The plastic horn of a steering servo needs a core that passes 0.75 N m from the output shaft. The horn is moulded round this core and must neither turn nor lift on it.

Take z = 0 at the horn's underside, in mm. The horn is 2.9 thick and 11.2 wide, and lies along y, square to the shaft's tooth on +x. The shaft comes from below and ends at z 0.4. It has 23 straight vee teeth, 5.9 over the tips and 5.3 at the roots; its top 1.1 tapers to 5.2 at the end, and below z -2.4 it swells in an 18° cone toward 6.0. An M3 screw, 6 long, with a head 5.7 across and 1.65 high, pulls the core down on the shaft, and its head must not stand above the horn. The servo's fixed collar ends at z -3.35 and may not be touched.

There must be no free play on the spline. The car runs in wet and dirt. Quantity: 8,000 a year.

Vee teeth cut into plastic would wear loose, hence a metal core. Brass C360 turns and broaches cleanly, and gold plating guards it against the wet.

Below the horn the hub is 11 mm across and reaches down to z -3, 0.35 mm clear of the collar. That gives the spline most of its length. The socket fits the teeth's flanks without play and is bored to 5.4 mm, free of their roots. A 6.5 mm countersink at the mouth clears the shaft's cone, and a 0.5 mm recess at the far end takes the broach's chips.

Inside the horn a hexagon, 8.4 mm across flats and 1.1 mm high, stops the plastic from turning. Above and below it the hub is only 7.1 mm round, so plastic fills in on both sides and cannot lift.

A 0.8 mm web rests on the shaft's end under the screw head. The head lies in a 6.1 mm well, 1.7 mm deep, and ends just below the horn's top.

CAD program (CadQuery, mm):

```python
"""Hub."""

import math
import cadquery as cq

EDGE_R = 0.3


def polar(radius, angle):
    return radius * math.cos(math.radians(angle)), radius * math.sin(math.radians(angle))


NEUTRAL = -90
SHAFT_TOP_Z = 31.1
SPLINE_TEETH, SPLINE_D, SPLINE_ROOT_D, SPLINE_LAND = 23, 5.9, 5.3, 0.16
HORN_T = 2.9
HORN_Z = 30.7
HUB_D, HUB_Z, HUB_RING_D, HUB_WELL_D = 11, 27.7, 7.1, 6.1
HUB_HEX, HUB_HEX_Z, HUB_HEX_H, HUB_WEB, HUB_HOLE_D = 8.4, 0.9, 1.1, 0.8, 3.2
HUB_BORE_D, HUB_MOUTH_D, HUB_CHIP_D, HUB_CHIP_ROOM = 5.4, 6.5, 6, 0.5
HUB_BEVEL = 0.2


def spline_outline():
    """Straight vee teeth, as thick as their gaps at half height, with a tooth on +x."""
    step = 360 / SPLINE_TEETH
    tip, root = SPLINE_LAND * step / 2, (1 - SPLINE_LAND) * step / 2
    tooth = [(SPLINE_ROOT_D, -root), (SPLINE_D, -tip), (SPLINE_D, tip), (SPLINE_ROOT_D, root)]
    return [polar(d / 2, k * step + turn) for k in range(SPLINE_TEETH) for d, turn in tooth]


def spline_socket(z, depth):
    """What is broached in the hub: a push fit without play on the spline's flanks, clear of its roots."""
    plane = cq.Workplane("XY", origin=(0, 0, z))
    bore = plane.circle(HUB_BORE_D / 2).extrude(depth)
    return plane.polyline(spline_outline()).close().extrude(depth).union(bore)


def countersink(d, z):
    """A 90 degree cone with its mouth at height z, running up."""
    return (
        cq.Workplane("XZ", origin=(0, 0, z))
        .polyline([(0, 0), (d / 2, 0), (0, d / 2)])
        .close()
        .revolve(360, (0, 0), (0, 1))
    )


def hub_neck():
    """The part of the hub round which the horn is moulded: a hexagon over a groove"""
    ring = cq.Workplane("XY").circle(HUB_RING_D / 2).extrude(HORN_T)
    return (
        cq.Workplane("XY", origin=(0, 0, HUB_HEX_Z))
        .polygon(6, HUB_HEX / math.cos(math.radians(30)))
        .extrude(HUB_HEX_H)
        .union(ring)
    )


foot, shaft_end = HUB_Z - HORN_Z, SHAFT_TOP_Z - HORN_Z
hub = (
    cq.Workplane("XY", origin=(0, 0, foot))
    .circle(HUB_D / 2)
    .extrude(-foot)
    .faces("<Z")
    .edges()
    .chamfer(EDGE_R / 2)
    .union(hub_neck().rotate((0, 0, 0), (0, 0, 1), NEUTRAL))
)
hub = (
    hub.faces(">Z")
    .workplane(origin=(0, 0, HORN_T))
    .cboreHole(HUB_HOLE_D, HUB_WELL_D, HORN_T - shaft_end - HUB_WEB)
    .faces(">Z")
    .edges(cq.selectors.RadiusNthSelector(0))
    .chamfer(HUB_BEVEL)
)

# Socket for the 23-tooth spline, with a countersunk mouth and room for the broach's chips
chip_room = cq.Workplane("XY", origin=(0, 0, shaft_end)).circle(HUB_CHIP_D / 2).extrude(-HUB_CHIP_ROOM)
hub = (
    hub.cut(spline_socket(foot, shaft_end - foot))
    .cut(chip_room)
    .cut(countersink(HUB_MOUTH_D, foot))
)

result = hub
```
